Two 3 mm steel plates form the top of a robot and must be held 21 mm apart at six places.

- Each plate is fastened by one M4 x 10 countersunk screw at every place, from below and from above.
- The lower plate is fitted first. The upper one comes off for service, and the part must then stay where it is.
- At the tightest place a sheet-metal wall stands 8 mm from the screws' axis.
- Someone may lean on the upper plate: allow 600 N on one spacer.
- At six to a robot, 6,000 are needed a year.

The part is a round pillar, turned from aluminium bar, 21 mm long and 15 across. That is nearly all the width the wall allows, with 0.5 mm left, and the broad ends stand square on the plates.

An M4 thread runs right through, so one tapping serves both screws. Each reaches about 7 mm in past its plate, and the two ends stay 7 mm apart. The lower screw holds the pillar in place when the upper plate is taken off.

Under 600 N the section of about 164 mm² carries 3.7 MPa, so the size comes from a steady seat and not from strength. The two outer edges have 0.5 mm chamfers; the thread's mouths are drawn without. Both ends are alike, so it can't be fitted upside down.

The model, in CadQuery:

```python
"""Spacer."""

import cadquery as cq

PLATE_T = 3
LEAD_IN = 0.5
HEIGHT = 317
RING_Z = 290
RING_TOP, TOP_Z = RING_Z + PLATE_T, HEIGHT - PLATE_T
BAND_H = TOP_Z - RING_TOP
SPACER_D = 15

bore = 4
outside = SPACER_D
length = BAND_H
edge = LEAD_IN

result = (
    cq.Workplane("XY")
    .circle(outside / 2)
    .extrude(length)
    .edges("%CIRCLE")
    .chamfer(edge)
    .faces(">Z")
    .workplane(origin=(0, 0, length))
    .hole(bore)
)
```
